Left side of a toy buggy's roll cage, to look like welded tube and bear the 450 g car when it lies on its side. Datum: floor under the car's middle; x left, y rear, z up, in mm.
- Cross members plug in at x 25.5 with dowels 1.76 × 3.5, at y/z −19.6/92.6, −5.8/109 and 31/109; the last has a flat.
- Chassis ears end at x 27.05; 2 mm screws pass into them at −18.4/66.2 and 22/66.2.
- A side panel lies at x 30.4, with further screws at −25.5/84.2 and 44.6/83.2.
- The roof rests at z 110.8; screws from above at x 23, y −1.5 and 47.5.
- The grille's channel, 4.3 wide at y −65, spans x 14 to 23.6 with its ceiling at z 89.2; a bonnet screw enters at x 21.5.
- The cannon's foot has a 2.4 slot at y 68.5, z 87.8, x 10.5 to 11.8.
- The battery bay reaches x 28.1, y ±10.7, z 66.9.
- The cockpit reaches x 25, and the chassis's rim under the cage's lowest bar is at z 63.
- 60,000 a year.

A whole cage in one piece would lock itself in the mould, so this side is a flat frame: every bar has its middle at x 28.5, and the mould opens along x. I use ABS, which cements well to the cross members.

The main bars are 2.6 to 2.8 mm round and the braces 2.2 to 2.4, with a rounded knuckle at each corner of the main bars. The diagonals divide the sides into short bars, which helps when the car lies on them.

Whatever reaches inward also points along x and leaves with the core: the dowel sockets, the arm for the grille, and a tapering peg at the tail that fits the cannon's slot. One socket has a flat, so the hoop can't be cemented in turned. The panel's bosses end at x 30.4. Only the holes for the roof and bonnet screws stand upright and need slides. A notch clears the battery bay.

CAD program (CadQuery, mm):

```python
"""Cage left."""

import math
import cadquery as cq

FINE_DRAFT = 0.6  # on ribs, bosses and bores
WALL = 1.3
PILOT_D = 1.6
CLEAR_D = 2.3
BOSS_D = 4.2
RIM_Z = 63
BAY_X = 27.2
BAY_Y = 9.4
BAY_TOP = 65.6
COCKPIT_X = 25
CAGE_X, BAR_D, BRACE_D, NODE_D, DOWEL_D = 28.5, 2.8, 2.4, 3.6, 1.8
NODE_X, DOWEL_L, DOWEL_PLAY, DOWEL_FLAT = 25.5, 3.5, 0.04, 0.5  # the cross members are cemented in; a flat clocks the hoop
NOSE_ARM_X = 13.6
NOSE_ARM_W = 4.3
NOSE_ARM_Z = (84.6, 89.2)
NOSE_TIP, COWL, ROOF_FRONT, ROOF_REAR, TAIL = (-65, 86.6), (-19.6, 92.6), (-5.8, 109), (50, 109), (68.5, 87.8)
WAIST_FRONT, WAIST_REAR, DOOR_DIP, SILL_FRONT, SILL_REAR = (-20.5, 87), (26.5, 86.6), (-2.4, 75), (-21.8, 64.5), (24.5, 64.5)
CHIN = (-58.5, 78)
KNEE = (-48.5, 75)
HOOP_Y = 31
CAGE_BRACES = [((-44, 86.8), KNEE), (WAIST_REAR, (HOOP_Y, ROOF_REAR[1])), ((47.6, 87.2), (44.3, ROOF_REAR[1]))]
PANEL_X = 30.4
PANEL_SCREWS_LOW, PANEL_SCREWS_HIGH = [(-18.4, 66.2), (22, 66.2)], [(-25.5, 84.2), (44.6, 83.2)]
ROOF_Z = 110.8
ROOF_SCREWS = [(23, -1.5), (23, 47.5)]
BONNET_SCREW = (21.5, -65)
PEDESTAL_X = 11.8


def tan(degrees):
    return math.tan(math.radians(degrees))


def slab(y0, y1, z0, z1, x0, x1, r):
    """A rounded rectangle extruded from x0 to x1, narrowing by the draft."""
    width, height, inset = y1 - y0, z1 - z0, abs(x1 - x0) * tan(FINE_DRAFT)
    foot = cq.Sketch().rect(width, height).vertices().fillet(r)
    end = cq.Sketch().rect(width - 2 * inset, height - 2 * inset).vertices().fillet(r - inset)
    return (
        cq.Workplane("YZ", origin=(x0, (y0 + y1) / 2, (z0 + z1) / 2))
        .placeSketch(foot, end.moved(cq.Location(cq.Vector(0, 0, x1 - x0))))
        .loft(ruled=True)
        .val()
    )


def block(x0, x1, y0, y1, z0, z1):
    return cq.Solid.makeBox(x1 - x0, y1 - y0, z1 - z0, cq.Vector(x0, y0, z0))


def peg(y, z, d, x0, x1):
    """A round boss, d across at x0, narrowing by the draft toward x1."""
    high = abs(x1 - x0)
    return cq.Solid.makeCone(
        d / 2, d / 2 - high * tan(FINE_DRAFT), high, cq.Vector(x0, y, z), cq.Vector(math.copysign(1, x1 - x0), 0, 0)
    )


def bar(a, b, d):
    a, b = cq.Vector(*a), cq.Vector(*b)
    return cq.Solid.makeCylinder(d / 2, (b - a).Length, a, b - a)


def knuckle(at, d):
    return cq.Solid.makeSphere(d / 2, cq.Vector(*at), cq.Vector(1, 2, 3), -90, 90, 360)


def tubing(points, d):
    """Round bars from point to point, with a knuckle at each."""
    return [bar(a, b, d) for a, b in zip(points, points[1:])] + [knuckle(p, d + 0.1) for p in points]


def bore_with_lead_in(y, z, d, mouth, end, lead=0.3):
    profile = [(mouth - 1, 0), (mouth - 1, d / 2 + lead), (mouth, d / 2 + lead), (mouth + lead, d / 2), (end, d / 2), (end, 0)]
    return cq.Workplane("XY", origin=(0, y, z)).polyline(profile).close().revolve(360, (0, 0, 0), (1, 0, 0))


def dowel_flat(y, z, play=0):
    return block(NODE_X + 0.4, CAGE_X + 2, y - 2, y + 2, z + DOWEL_FLAT + play, z + 2)


def group(solids):
    return cq.Workplane("XY").newObject(solids)


def at(points):
    return [(CAGE_X, *p) for p in points]


hoop, bottom = (HOOP_Y, ROOF_REAR[1]), CAGE_X - 1.4

# bars and braces
cage = group(tubing(at([NOSE_TIP, WAIST_FRONT, COWL, ROOF_FRONT, ROOF_REAR, TAIL, WAIST_REAR, DOOR_DIP]), BAR_D)).combine()
cage = cage.union(group(tubing(at([CHIN, KNEE, SILL_FRONT, SILL_REAR]), BAR_D - 0.2)))
braces = [*CAGE_BRACES, (NOSE_TIP, CHIN), (SILL_FRONT, WAIST_FRONT), (DOOR_DIP, WAIST_FRONT)]
cage = cage.union(group([bar(*at(ends), BRACE_D) for ends in braces]))
cage = cage.union(bar(*at([SILL_REAR, CAGE_BRACES[2][0]]), BRACE_D - 0.2))

# nodes, nose arm and screw bosses
cage = cage.union(group([peg(*p, NODE_D, CAGE_X, x) for p in (COWL, ROOF_FRONT, hoop) for x in (NODE_X, CAGE_X + 1.5)]))
cage = cage.union(block(NODE_X + 0.1, CAGE_X, ROOF_FRONT[0], ROOF_SCREWS[0][1], ROOF_FRONT[1] - 1.3, ROOF_FRONT[1] + 1.3))
arm = (NOSE_TIP[0] - NOSE_ARM_W / 2, NOSE_TIP[0] + NOSE_ARM_W / 2, NOSE_ARM_Z[0], NOSE_ARM_Z[1] + 0.06)
cage = cage.union(group([slab(*arm, CAGE_X, x, 0.7) for x in (NOSE_ARM_X, CAGE_X + 1)]))
cage = cage.union(group([peg(*p, BOSS_D + 0.2, CAGE_X, x) for p in PANEL_SCREWS_LOW for x in (bottom - 0.05, PANEL_X)]))
cage = cage.union(group([peg(*p, BOSS_D + 0.2, CAGE_X, x) for p in PANEL_SCREWS_HIGH for x in (COCKPIT_X, PANEL_X)]))
cage = cage.union(group([slab(y - 2.1, y + 2.1, ROOF_Z - 4.9, ROOF_Z + 0.04, CAGE_X, x - 2.1, 0.6) for x, y in ROOF_SCREWS]))
cage = cage.union(peg(*TAIL, BAR_D - 0.1, CAGE_X, PEDESTAL_X - WALL - 0.4))  # reaches into the cannon's foot

# dowel holes
holes = [bore_with_lead_in(*p, DOWEL_D, NODE_X, NODE_X + DOWEL_L + 0.1) for p in (COWL, ROOF_FRONT, hoop)]
cage = cage.cut(holes[0]).cut(holes[1]).cut(holes[2].cut(dowel_flat(*hoop, DOWEL_PLAY / 2)))

cage = cage.cut(block(0, BAY_X + 1, -BAY_Y - 2, BAY_Y + 2, RIM_Z, BAY_TOP + 2))  # clears the battery bay

# screw holes
for places, d in ((PANEL_SCREWS_LOW, CLEAR_D), (PANEL_SCREWS_HIGH, PILOT_D)):
    cage = cage.cut(cq.Workplane("YZ", origin=(20, 0, 0)).pushPoints(places).circle(d / 2).extrude(20))
for places, z in ((ROOF_SCREWS, ROOF_Z - 5.3), ([BONNET_SCREW], NOSE_ARM_Z[0] - 0.2)):
    cage = cage.cut(cq.Workplane("XY", origin=(0, 0, z)).pushPoints(places).circle(PILOT_D / 2).extrude(ROOF_Z + 40 - z))

result = cage
```
